A hand toggle presses a heated head down; this body guides its plunger and carries its lever. The datum is the plunger's axis, at the height of the centre of the arm's bolts.

- Arm: flat face 37 mm behind the axis, four M8 threads on a 40 mm square.
- Plunger: 14.92 mm, guided between 60 and 32 mm below the datum.
- Lever pivot: 43 mm above, crosswise. Its pin has a 5 mm tail, later rolled over, and an 8.46 mm head that slides in.
- Lever end: 5.6 mm thick, with a loose 1.1 mm disc spring on each side; drawn up, the pack is 7.4 mm. Its heel stops 7.5 mm below the pivot.
- Two links pass outside, 18.5 mm apart where they bow and 6.5 mm at their ends. Closed, their rear edges must stop 8.6 mm behind the axis.
- Load: 2,500 N upward at the pivot, 20,000 closings.
- 20,000 a year.

Guide, pivot and stops must stay true to one another, so they are one piece: ductile iron, sand cast, then milled and bored. It is parted on the middle plane, with draft to both sides.

A 58 x 56 mm flange, 7 mm thick at the middle and spot-faced to 6 mm under the bolt heads, bolts to the arm. A 14 mm web joins it to a barrel, 23 mm across and 28 mm long, bored 15 mm. The web's front is milled 8.6 mm behind the axis, where the links stop.

The fork is 15 mm wide, to pass between the links. Its slot is 8.1 mm, so that lever and springs (7.8 mm) go in loose. It lies 0.35 mm off centre, which centres the lever once the pin has drawn the pack up. That leaves cheeks of 3.1 and 3.8 mm. Half the load on the pin's 5 mm tail gives a bearing pressure of 1,250 / (5 x 3.8) = 66 MPa. The cheeks also bend, so they meet the web on a 6 mm radius.

CAD program (CadQuery, mm):

```python
"""Clamp body. z is the height over the bench, so the brief's datum lies at z = 310; y runs back toward the arm."""

from math import asin, cos, degrees, radians, sin
import cadquery as cq

FLANGE_Y = 37
FLANGE_Z = 310
CLAMP_PITCH = 40
CLAMP_BOLTS = [(a * CLAMP_PITCH / 2, b * CLAMP_PITCH / 2) for a in (-1, 1) for b in (-1, 1)]
CRANK, LINK, LEAN, PAST_CENTRE, EYE = 21, 45, 4, 3, 7.5
PLUNGER_D = 15
PLUNGER_Z = 244
PLUNGER_PIN = 85
LINK_PIN = (CRANK * sin(radians(LEAN)), CRANK * cos(radians(LEAN)))
LINK_TILT = degrees(asin(LINK_PIN[0] / LINK))
PIVOT_Z = PLUNGER_Z + PLUNGER_PIN + LINK * cos(radians(LINK_TILT)) - LINK_PIN[1]
STOP_Y = EYE + CRANK * sin(radians(PAST_CENTRE))
HEEL = 15
HUB_T = 5.6
RIVET_D = 5
PIVOT_HEAD = 8.5
BRAKE_T = 0.9
BRAKE_FREE = 1.1
BRAKE_L = HUB_T + 2 * BRAKE_T  # between the pivot pin's head and shoulder, ground to 0.02
BODY_W, BODY_H, BODY_T, WEB_T, FORK_W, FORK_EYE, FORK_TOP = 58, 56, 6, 14, 15, 6.5, 8
FORK_ROOT, FORK_EDGE = 6, 1.5  # behind the links, the cheeks run into the web's face on a radius, and their edges are rounded to let the links pass
FORK_SLOT = HUB_T + 2 * BRAKE_FREE + 0.3  # lever and springs go in loose
SLOT_X = (FORK_SLOT - BRAKE_L) / 2  # off centre, so that the lever is central once they are drawn up
BARREL_D, BARREL_Z = 23, (250, 278)


def rounded(corners):
    """A sketch from corners (x, y, radius)."""
    points = [c[:2] for c in corners]
    sketch = cq.Sketch().polygon(points + points[:1])
    for x, y, radius in corners:
        if radius:
            sketch.reset().vertices(cq.selectors.NearestToPointSelector((x, y, 0))).fillet(radius)
    return sketch.reset()


def clamp_casting():
    """Parted at x = 0, with stock on the back of the flange, the front of the web and the roots of the fork."""
    front, top, bottom, floor = FLANGE_Y - BODY_T, FLANGE_Z + BODY_H / 2, FLANGE_Z - BODY_H / 2, PIVOT_Z - EYE
    fork = (
        cq.Workplane("YZ")
        .placeSketch(rounded([(-FORK_EYE, PIVOT_Z - 4, 6), (STOP_Y - 1.5, floor - FORK_ROOT - 2, 3), (front + 5, top - 3, 0),
                              (HEEL + 2, PIVOT_Z + FORK_TOP, 6), (-FORK_EYE, PIVOT_Z + FORK_TOP, FORK_TOP)]))
        .extrude(FORK_W / 2, taper=1.5)
        .faces(">X").edges().fillet(FORK_EDGE)
    )
    flange = (
        cq.Workplane("YZ")
        .polyline([(front - 1, bottom), (FLANGE_Y + 2, bottom), (FLANGE_Y + 2, top), (front - 1, top)]).close()
        .extrude(BODY_W / 2, taper=1.2)
    )
    web = (
        cq.Workplane("YZ")
        .polyline([(STOP_Y - 1.5, BARREL_Z[0] + 2), (BARREL_D / 2 + 1, BARREL_Z[0] + 2), (front + 2, bottom + 2),
                   (front + 2, top - 1), (HEEL + 8, floor + 3), (STOP_Y - 1.5, floor + 3)]).close()
        .extrude(WEB_T / 2, taper=1.5)
    )
    barrel = (
        cq.Workplane("XZ")
        .polyline([(0, BARREL_Z[0] - 0.4), (BARREL_D / 2 - 0.8, BARREL_Z[0]), (BARREL_D / 2, BARREL_Z[0] + 3),
                   (BARREL_D / 2, BARREL_Z[1] - 3), (BARREL_D / 2 - 0.8, BARREL_Z[1] - 0.4), (0, BARREL_Z[1])]).close()
        .revolve(360, (0, 0, 0), (0, 1, 0))
    )
    return fork.union(flange).union(web).mirror("YZ", union=True).union(barrel)


WEB_FACE = (BARREL_Z[1] + 0.5, PIVOT_Z - EYE + 0.3)  # milled: the plunger passes it and the links stop on it

flange_back = cq.Workplane("XZ", origin=(0, FLANGE_Y, FLANGE_Z)).rect(2 * BODY_W, 2 * BODY_H).extrude(-BODY_T)
web_front = (
    cq.Workplane("YZ")
    .placeSketch(rounded([(-2 * EYE, WEB_FACE[0], 0), (STOP_Y, WEB_FACE[0], 0), (STOP_Y, WEB_FACE[1], FORK_ROOT), (-2 * EYE, WEB_FACE[1], 0)]))
    .extrude(WEB_T, both=True)
)
body = clamp_casting().cut(flange_back).cut(web_front)

# the closed lever lies between the cheeks' roots
body = body.cut(
    cq.Workplane(origin=(SLOT_X, STOP_Y - 2 * EYE, PIVOT_Z - EYE))
    .box(FORK_SLOT, 2 * EYE, 2 * FORK_ROOT, centered=(True, False, True))
)
# the slot's floor stops the lever's heel
body = body.cut(
    cq.Workplane(origin=(SLOT_X, 0, PIVOT_Z - EYE))
    .box(FORK_SLOT, 2 * FLANGE_Y, 3 * EYE, centered=(True, True, False))
)

pivot = cq.Workplane("YZ", origin=(0, 0, PIVOT_Z))
body = body.cut(pivot.circle((RIVET_D + 0.1) / 2).extrude(FORK_W, both=True))
body = body.cut(pivot.circle(PIVOT_HEAD / 2).extrude(FORK_W))

body = body.cut(
    cq.Workplane(origin=(0, 0, BARREL_Z[0]))
    .circle(PLUNGER_D / 2)
    .extrude(BARREL_Z[1] - BARREL_Z[0] + 3, both=True)
)

bolts = cq.Workplane("XZ", origin=(0, FLANGE_Y - BODY_T, FLANGE_Z)).pushPoints(CLAMP_BOLTS)
body = body.cut(bolts.circle(9 / 2).extrude(-(BODY_T + 1)))
body = body.cut(bolts.circle(18 / 2).extrude(2))

result = body
```
